Please design the rear cover of a robot's elbow. It comes off when the motor inside, its belt or the cables need work.

The elbow swings between the two cheeks of the upper arm, through 263°. The cover rides with it, and must clear the bottom of the fork, which comes within 102 mm of the elbow axis, and a stop block on the left cheek, which reaches in to 60 mm from the mid-plane.

The seam on the casting is a flat plane 60 mm from the elbow axis. Its datum is the foot of the perpendicular from that axis, x to the right and y up. The opening reaches about x = ±51 and y = -71 to 73. The screw bosses stand in its edge, and the reducer's housing closes it beyond x = 24 between y = ±11. M4 threads lie at (±39, 54) and (±27, -65). A cable clip and its screw stand 4 mm proud at (-43.5, 28).

Loads are knocks only. Dry indoor air, IP40. Yearly need: 800.

A cover that swings inside a fork should be round about the swing axis, so that the gap stays the same at every angle. This one is part of a barrel of 99 mm radius about the elbow axis, 3 mm inside the fork's bottom. It stands 39 mm off the seam. Its flanks are at most 57 mm from the mid-plane, so they pass the stop block with about 3 mm to spare.

Toward the rear the flanks are bevelled. Above the cable clip at least 10 mm of height remains inside, against the 4 mm needed.

Because the seam lies 60 mm behind the axis, the barrel only narrows from there outward. The mould can draw it straight off. It is injection moulded in ABS with a 2.5 mm wall, which takes knocks. The four screws sit on 3 mm ledges, in pockets that run outward through the curved skin, so they need no slides either.

CAD program (FreeCAD, mm):

```python
"""Elbow cover."""

import math
import FreeCAD as App
import Part
from FreeCAD import Vector

LEFT, RIGHT = 1, -1
BOTH = (LEFT, RIGHT)
COVER_WALL, COVER_POCKET = 2.5, 9.5
ELBOW_Y = 57
DOME_R, DOME_SEAM = 99, 60
CLEAR = {3: 3.4, 4: 4.5, 5: 5.5, 6: 6.6, 12: 13.5}


def shape(points, grow=0):
    """The face with convex corners (x, y) or (x, y, corner radius), anticlockwise, grown by an offset."""
    runs = []
    for a, b, c in zip(points[-1:] + points[:-1], points, points[1:] + points[:1]):
        u = Vector(b[0] - a[0], b[1] - a[1], 0).normalize()
        v = Vector(c[0] - b[0], c[1] - b[1], 0).normalize()
        out_u, out_v = Vector(u.y, -u.x, 0), Vector(v.y, -v.x, 0)
        r = b[2] + grow if len(b) > 2 else 0
        centre = Vector(b[0], b[1], 0) - (out_u + out_v) * ((r - grow) / (1 + u.dot(v)))
        if r:
            middle = (out_u + out_v).normalize()
            runs.append([centre + out_u * r, centre + middle * r, centre + out_v * r])
        else:
            runs.append([centre])

    edges = []
    for run, following in zip(runs, runs[1:] + runs[:1]):
        if len(run) == 3:
            edges.append(Part.Arc(*run).toShape())
        edges.append(Part.LineSegment(run[-1], following[0]).toShape())
    return Part.Face(Part.Wire(edges))


def slot(spot, angle, length, r, z):
    """The wire of a slot that runs from a spot at an angle, at height z."""
    along = Vector(math.cos(math.radians(angle)), math.sin(math.radians(angle)), 0)
    across = Vector(-along.y, along.x, 0)
    a = Vector(spot[0], spot[1], z)
    b = a + along * length
    return Part.Wire([
        Part.Arc(a + across * r, a - along * r, a - across * r).toShape(),
        Part.LineSegment(a - across * r, b - across * r).toShape(),
        Part.Arc(b - across * r, b + along * r, b + across * r).toShape(),
        Part.LineSegment(b + across * r, a + across * r).toShape(),
    ])


def mirrored(half):
    """Corners of one half, and their images across the second axis."""
    return half + [(-p[0], *p[1:]) for p in half[::-1]]


DOME_SCREWS = [(s * x, y) for x, y in ((39, 54), (27, -65)) for s in BOTH]


def dome(grow=0):
    """The elbow's back, a barrel about the elbow axis with bevelled flanks, above the seam."""
    profile = shape(mirrored([(ELBOW_Y + 0.9, 20), (ELBOW_Y - 0.8, 75, 14), (27, DOME_R, 16)]), grow)
    barrel = profile.revolve(Vector(0, 0, 0), Vector(1, 0, 0), 360)
    barrel.translate(Vector(0, 0, -DOME_SEAM))
    return barrel.common(Part.makeBox(180, 240, 80, Vector(-90, -120, 0))).removeSplitter()


def screw_pockets(screws, grow=0, low=COVER_WALL + 0.5, high=45):
    """The pockets of a cover's screws (spot, angle at which the pocket opens)."""
    r = COVER_POCKET / 2 + grow
    return [
        Part.makeLoft([slot(spot, angle, 22, r, low),
                       slot(spot, angle, 22, r + (high - low) * 0.03, high)], True, True)
        for spot, angle in screws
    ]


def cover_forms(outside, inside, screws):
    """What the cavity and the core of the mould give: the cover's outside, and its room with the pins for the screws."""
    pins = [
        Part.makeCone(CLEAR[4] / 2 + 0.1, CLEAR[4] / 2, COVER_WALL + 1.5, Vector(x, y, -1))
        for (x, y), _ in screws
    ]
    return outside.cut(screw_pockets(screws)), [inside.cut(screw_pockets(screws, COVER_WALL - 0.3, -2)), *pins]


def make_elbow_cover():
    screws = [(spot, math.degrees(math.atan2(spot[1], spot[0] * 1.4))) for spot in DOME_SCREWS]
    cover, rooms = cover_forms(dome(), dome(-COVER_WALL), screws)
    for room in rooms:
        cover = cover.cut(room)
    return cover.removeSplitter()


result = make_elbow_cover()
Part.show(result)
```
